A rover's loader arm swings on a short cross shaft, and this part holds the shaft's bearings on the chassis. Two a year, one for each side. x is measured from the rover's middle, y from the shaft's axis.
- It stands on a flat 2 mm ledge; the axis is 10 mm above it.
- Two flanged bushes, 8 mm inside, 12 mm outside and 10 mm long under a 2 mm flange, seat against end faces at x 110 and 154.
- M4 screws come up through the ledge at x 125 and 147, y ±11.5.
- An angle sensor is fixed to the inner end by two M3 screws at y ±13, level with the axis.
- A hose grommet begins 22 mm ahead of the axis.
- At worst, wheel push and lifting force together load the shaft with about 115 N across its axis, near x 150. Sand is about.

Both bushes must line up, so one solid block with one straight bore is the simplest answer. It is squared from 6061 flat bar, 44 × 34 × 20 mm, and the 12 mm bore is reamed right through in one pass.

The load falls near x 150, on the middle of the outer bush. On 8 × 12 mm of bearing surface, 115 N is only 1.2 MPa. The 20 mm height puts the bore in the middle with 4 mm above and below it.

The 34 mm width leaves 3.5 mm outside the M4 threads, and stays 5 mm clear of the grommet. The threads are 10 mm deep. Their pattern sits 4 mm outward of the block's middle; centred, it would leave no wall to the sensor's M3 holes. A 0.4 mm chamfer at each end leads the bushes in.

The part in CadQuery (millimetres):

```python
"""Pivot housing.

x runs outward from the block's middle, which lies 132 from the rover's middle; y from the shaft's axis, z up from the ledge.
"""

from math import radians, tan
import cadquery as cq

SIDES = (-1, 1)  # inner end, outer end
DOWN = (0, 0, -1)
PITCH = {2: 0.4, 3: 0.5, 4: 0.7, 5: 0.8, 8: 1.25}
WING_Z = 134
PIVOT_Z = 144
HOUSING, HOUSING_X, HOUSING_FEET, HOUSING_FEET_X = (44, 34, 20), 132, (22, 23), 136
HOUSING_HOLE = (10, 13)
SENSOR_HOLE = (7, 9)
BUSH_D = 12
SENSOR_EARS = 26


def blind_thread(d, thread, depth):
    """A tapped hole below z = 0, with the drill's point."""
    r = (d - PITCH[d]) / 2
    return turned((0, 0), (d / 2, 0), (d / 2, -thread), (r, -thread), (r, -depth), (0, -depth - r / tan(radians(59))))


def turned(*points):
    """A round part from its half section (radius, z)."""
    return cq.Workplane("XZ").polyline(points).close().revolve(360, (0, 0), (0, 1)).val()


length, width, height = HOUSING
axis = PIVOT_Z - WING_Z

housing = cq.Workplane("XY").box(length, width, height, centered=(True, True, False))

for s in SIDES:
    end = cq.Plane(origin=(s * length / 2, 0, axis), xDir=(0, 0, s), normal=(s, 0, 0))
    housing = housing.copyWorkplane(cq.Workplane(end)).cskHole(BUSH_D, BUSH_D + 0.8, 90, depth=length / 2)

sensor_holes = (
    cq.Workplane(cq.Plane(origin=(-length / 2, 0, axis), xDir=(0, 1, 0), normal=(-1, 0, 0)))
    .pushPoints([(k * SENSOR_EARS / 2, 0) for k in (-1, 1)])
    .eachpoint(blind_thread(3, *SENSOR_HOLE), useLocalCoordinates=True)
)
feet_holes = (
    cq.Workplane(cq.Plane(origin=(HOUSING_FEET_X - HOUSING_X, 0, 0), xDir=(1, 0, 0), normal=DOWN))
    .rarray(*HOUSING_FEET, 2, 2)
    .eachpoint(blind_thread(4, *HOUSING_HOLE), useLocalCoordinates=True)
)

result = housing.cut(sensor_holes).cut(feet_holes)
```
